A short splined piece links a servo's output gear to its screwed-on horn, 600 a year, and must pass 2.45 N·m at stall. Both neighbours have sockets for the standard 25-tooth spline, 6.0 mm over the tips and 5.2 mm at the roots: measured from the floor of the gear's blind socket, the gear reaches to 4.9 mm and is 0.02 mm tight, and the horn follows directly and is 0.01 mm loose. An M3 screw runs down the axis into the gear and clamps the horn through a washer at 8.7 mm, which must not land on this piece first.

Since the spline is the same from end to end, I cut the piece from drawn spline rod, and no teeth have to be machined. Drilling, parting off and a lead-in at each end finish it. Free-cutting brass suits those steps.

It is 8.3 mm long. Standing on the socket's floor, it ends 0.4 mm under the washer, so the screw's force goes into the horn. That leaves 3.4 mm inside the horn, about 2.5 mm of it with full flanks. They see 2.45 / 0.0028 = 875 N on 25 × 0.4 × 2.5 mm², or 35 MPa.

The bore is 3.2 mm, to clear the M3 screw. Twisting then stresses the ring between bore and tooth roots most, with 2,450 / 23.7 = 104 MPa in shear, which drawn brass bears. The lead-ins start the press fit in the gear and guide the horn on.

CAD program (build123d, mm):

```python
"""Output shaft."""

import math
from build123d import *

END_PLAY = 0.1
SPLINE_TEETH, SPLINE_D, SPLINE_ROOT_D, SPLINE_LAND = 25, 6.0, 5.2, 0.15  # standard 25T servo spline
SHAFT_L = 8.3
SHAFT_BORE = 3.2


def polar(radius, angle):
    return radius * math.cos(angle), radius * math.sin(angle)


def rounded_polygon(corners):
    """A face through (x, y) or (x, y, corner radius)."""
    with BuildSketch(mode=Mode.PRIVATE) as sketch:
        with BuildLine():
            Polyline([c[:2] for c in corners], close=True)
        make_face()
        for x, y, radius in (c for c in corners if len(c) == 3):
            fillet(sketch.vertices().sort_by_distance((x, y, 0))[0], radius)
    face = sketch.sketch.face()
    return face if face.normal_at().Z > 0 else -face


def spline(play=0.0):
    """Corners of the 25T spline, or of a socket that is larger across by the play."""
    step, root, tip = math.tau / SPLINE_TEETH, (SPLINE_ROOT_D + play) / 2, (SPLINE_D + play) / 2
    foot, land = (step - SPLINE_LAND / root) / 2, SPLINE_LAND / tip / 2
    return [polar(r, k * step + a) for k in range(SPLINE_TEETH) for r, a in ((root, -foot), (tip, -land), (tip, land), (root, foot))]


def turned(profile, mode=Mode.ADD):
    """Revolves (radius, z) corners about z."""
    revolve(Plane.XZ * rounded_polygon(profile), Axis.Z, mode=mode)


def shaft_tip():
    """(radius, distance from the end) of the lead-in at each end of the shaft."""
    tip = SPLINE_D / 2 + END_PLAY
    return [(tip - 0.5, 0), (tip, 0.5)]


# cut from drawn spline rod, so that no teeth have to be machined, and pressed into its gear
with BuildPart() as shaft:
    extrude(rounded_polygon(spline()), SHAFT_L)
    turned([(SHAFT_BORE / 2, 0), *shaft_tip(), *[(r, SHAFT_L - z) for r, z in shaft_tip()[::-1]], (SHAFT_BORE / 2, SHAFT_L)], Mode.INTERSECT)

result = shaft.part
```
